A warehouse robot's chassis is two steel plates, 4 mm below and 6 mm above, held 60 mm apart. At each corner the lower plate is cut away for a castor, which hangs from the upper plate. This part borders that opening and stiffens the upper plate beside it.

- Datum: the outer face of a cross tube (x = 0) and the inboard edge of the opening (y = 0, positive outboard).
- The part runs along x from the cross tube to a rolled end skirt, whose inner face meets the opening's edge at x = 234.6 mm.
- It stays inboard of y = 0 and ties both plates together.
- The castor's centre is at y = 73 mm, and at x = 75 mm (front corners) or 130 mm (rear corners). It pushes up with as much as 2.4 kN, through a wheel that trails 28 mm from that centre.
- Dry indoor use; 1,200 a year.

The castor stands outboard of the part and beyond the cross tube, so its load both twists and bends it. The twist calls for a closed section. I take a 40 x 60 mm S235 box with a 2.5 mm wall: the 60 mm fills the space between the plates, and the steel welds to them.

With the wheel swung outward, the load acts 93 + 28 = 121 mm from the tube's middle. If this tube took all of it, the torque would be 2.4 kN x 121 mm = 290 N m. Over the box's enclosed area of about 2,160 mm² that is a shear stress of 27 MPa. An open channel of the same height, width and wall would see about 1,000 MPa.

At a rear corner the same load acts 130 mm from the cross tube. If this tube took all of the bending too, that would be 2.4 kN x 130 mm = 312 N m, or 42 MPa over its section modulus of 7.4 cm³. With the twist it makes an equivalent stress of about 63 MPa, against a yield strength of 235 MPa.

The tube is sawn square to 234 mm, which leaves 0.6 mm to the skirt at the nearest corner. One 6 mm hole halfway along a side wall lets hot air out during welding. The finished chassis is powder coated.

The part in FreeCAD (millimetres):

```python
"""Castor tube.

The origin is the tube's centre: 117 mm from the cross tube, 20 mm inboard of the opening's edge and midway between the plates.
Here y points inboard, against the brief's, so the vent hole is in the inboard wall.
"""

import FreeCAD as App
import Part
from FreeCAD import Vector

RIGHT = Vector(0, 1, 0)
TUBE_W, TUBE_H, TUBE_WALL, TUBE_R = 40, 60, 2.5, 5
CASTOR_TUBE_L = 234


def rounded_bar(length, w, h, r):
    """A bar along x, centred on the origin, with its long edges rounded."""
    bar = Part.makeBox(length, w, h, Vector(-length / 2, -w / 2, -h / 2))
    return bar.makeFillet(r, [e for e in bar.Edges if e.BoundBox.XLength > length / 2])


length = CASTOR_TUBE_L
vent = True

outer = rounded_bar(length, TUBE_W, TUBE_H, TUBE_R)
inner = rounded_bar(length, TUBE_W - 2 * TUBE_WALL, TUBE_H - 2 * TUBE_WALL, TUBE_R - TUBE_WALL)
tube = outer.cut(inner)
if vent:  # for welding
    tube = tube.cut(Part.makeCylinder(6 / 2, TUBE_W, Vector(0, 0, 0), RIGHT))

result = tube
Part.show(result)
```
